- Purpose: close the rear opening of a robot's tilting wrist.
- Datum: the tilt axis at mid-width; x along it, y to the rear, z up.
- Seat: a flat recess at y = 34, x ±22.4, z −22.4 to 19.4. The opening in it spans x ±14, z −18 to 15.
- M2.5 threads, 8 deep, at (±18, 1) and (±18, −16) in x, z.
- The wrist around it is a barrel of R44 about the tilt axis.
- Behind it the forearm's wall stands at y = 60. With the wrist level, cover and screws must come out through that gap and then upward.
- Light knocks; 45 °C; IP40; flame-retardant.
- 1,500 a year.

The cover completes the barrel, so its outside is simply R44 about the tilt axis. Nothing then stands out when the wrist turns past the forearm. It is 10 mm high in the middle and 4 to 6 mm at its upper and lower edges.

I mould it in PC-ABS V0 with a 2 mm wall, enough for a piece of 44 × 41 mm. It sits in the recess with 0.4 mm of play all round.

Four M2.5 × 8 screws hold it, with 3 mm of plastic under each head. The heads end at y = 39.5, inside the barrel's surface. Their pockets are 5.2 mm wide and open to the side edges, where there is no room for full round bosses.

For removal, the screws need about 16 mm of travel to the rear. Their heads then reach y = 55.5, short of the wall at 60, and cover and screws lift out upward.

CAD program (build123d, mm):

```python
"""Tilt cover."""

import math
from typing import NamedTuple
from build123d import *

DRAFT = math.tan(math.radians(1.1))
COVER_SEAT = 3
COVER_POCKET = 3.6
COVER_EDGE = 4.6
CLEAR = {2.5: 2.9, 3: 3.4, 4: 4.5, 5: 5.5, 6: 6.6, 8: 9, 12: 13.5}


def polar(r, angle, at=(0, 0)):
    return at[0] + r * math.cos(math.radians(angle)), at[1] + r * math.sin(math.radians(angle))


def both(*points):
    """The points and their mirror images in u."""
    return [(s * u, v) for u, v in points for s in (1, -1)]


def disc(d, u=0, v=0):
    return [(u, v, d / 2)]


def rect(u0, u1, v0, v1, r):
    return [(u0 + r, v0 + r, r), (u1 - r, v0 + r, r), (u1 - r, v1 - r, r), (u0 + r, v1 - r, r)]


def tangent(a, b):
    """The direction, in degrees, of the band's outward normal between two circles."""
    return math.degrees(math.atan2(b[1] - a[1], b[0] - a[0]) - math.acos(round((a[2] - b[2]) / math.dist(a[:2], b[:2]), 12)))


def inset(outline, by):
    return [(u, v, r - by) for u, v, r in outline]


WRIST_R = 44
TILT_COVER, TILT_COVER_Y, TILT_COVER_WALL, TILT_COVER_SCREWS = rect(-22, 22, -22, 19, 5), 34, 2, both((18, 1), (18, -16))
AXES = {"X": Vector(1, 0, 0), "Y": Vector(0, 1, 0), "Z": Vector(0, 0, 1)}
CUT, KEEP = Mode.SUBTRACT, Mode.INTERSECT


def across(axis, level):
    """The sketch plane square to an axis: (u, v) is (y, z) for X, (x, z) for Y and (x, y) for Z."""
    return {"X": Plane.YZ.offset(level), "Y": Plane.XZ.offset(-level), "Z": Plane.XY.offset(level)}[axis]


def band(outline):
    """The face inside an outline."""
    if len(outline) == 1:
        u, v, r = outline[0]
        return Face(Wire.make_circle(r, Plane((u, v, 0))))
    normals = [tangent(a, b) for a, b in zip(outline, outline[1:] + outline[:1])]
    edges = []
    for k, (u, v, r) in enumerate(outline):
        start, end, after = normals[k - 1], normals[k], outline[(k + 1) % len(outline)]
        turn = (end - start) % 360 - (360 if r < 0 else 0)
        edges.append(Edge.make_three_point_arc(*(polar(r, start + turn * t, (u, v)) for t in (0, 0.5, 1))))
        line = polar(r, end, (u, v)), polar(after[2], end, after)
        if math.dist(*line) > 0.001:
            edges.append(Edge.make_line(*line))
    return Face(Wire(edges))


def pad(axis, outline, start, end, mode=Mode.ADD):
    """Extrudes an outline along an axis."""
    return extrude(across(axis, start) * band(outline), end - start, dir=AXES[axis], mode=mode)


def pins(axis, points, d, start, end, mode=Mode.ADD):
    """Extrudes a circle at each point."""
    return extrude([across(axis, start) * band(disc(d, *p)) for p in points], end - start, dir=AXES[axis], mode=mode)


def blend(axis, rows, mode=Mode.ADD, smooth=False):
    """Lofts through rows of (level, outline)."""
    return loft([across(axis, level) * band(outline) for level, outline in rows], ruled=not smooth, mode=mode)


def drafted(axis, outline, start, end, parting=0, mode=Mode.ADD, slope=DRAFT):
    """An outline from start to end that narrows with its distance from the parting."""
    levels = [start, parting, end] if min(start, end) < parting < max(start, end) else [start, end]
    return blend(axis, [(level, inset(outline, slope * abs(level - parting))) for level in levels], mode)


def on_rim(outline, points, edge=COVER_EDGE):
    """Moves each point to the nearest place at a distance inside an outline."""
    rim = band(inset(outline, edge)).outer_wire()
    return [(round(p.X, 1), round(p.Y, 1)) for p in (rim.closest_points(Vertex(*q, 0))[0] for q in points)]


def sense(side):
    return 1 if side[0] == "+" else -1


class Shell(NamedTuple):
    """A moulded cover as its outer body and the room inside, with the side it is lifted to and the level of its rim."""
    outer: Part
    room: Part
    side: str
    seam: float


def pocketed(outer, room, side, seam, rim, screws, radius=COVER_POCKET, hole=CLEAR[3]):
    """Sinks a pocket for each screw into a cover's edge, and walls it inside."""
    axis, up = side[1], sense(side)
    slots = [[(u, v, radius), (u + 3 * (eu - u), v + 3 * (ev - v), radius + 1)] for (u, v), (eu, ev) in zip(screws, on_rim(rim, screws, 0))]
    seat, top = seam + up * COVER_SEAT, seam + up * 55
    with BuildPart() as body:
        add(outer)
        add([drafted(axis, slot, seat, top, seat, Mode.PRIVATE, -DRAFT) for slot in slots], mode=CUT)
    with BuildPart() as hollow:
        add(room)
        add([drafted(axis, inset(slot, -2.4), seam - 2 * up, top, seam - 2 * up, Mode.PRIVATE, -DRAFT) for slot in slots], mode=CUT)
        pins(axis, screws, hole, seam - up, seat)
    return Shell(body.part, hollow.part, side, seam)


def tilt_cover_shell():
    bodies = []
    for wall, start in ((0, TILT_COVER_Y), (TILT_COVER_WALL, TILT_COVER_Y - 1)):
        with BuildPart() as body:
            drafted("Y", inset(TILT_COVER, wall), start, WRIST_R + 2, start)
            pad("X", disc(2 * (WRIST_R - wall)), -30, 30, KEEP)
        bodies.append(body.part)
    return pocketed(*bodies, "+Y", TILT_COVER_Y, TILT_COVER, TILT_COVER_SCREWS, 2.6, CLEAR[2.5])


shell = tilt_cover_shell()

with BuildPart() as cover:
    add(shell.outer)
    add(shell.room, mode=CUT)

result = cover.part
```
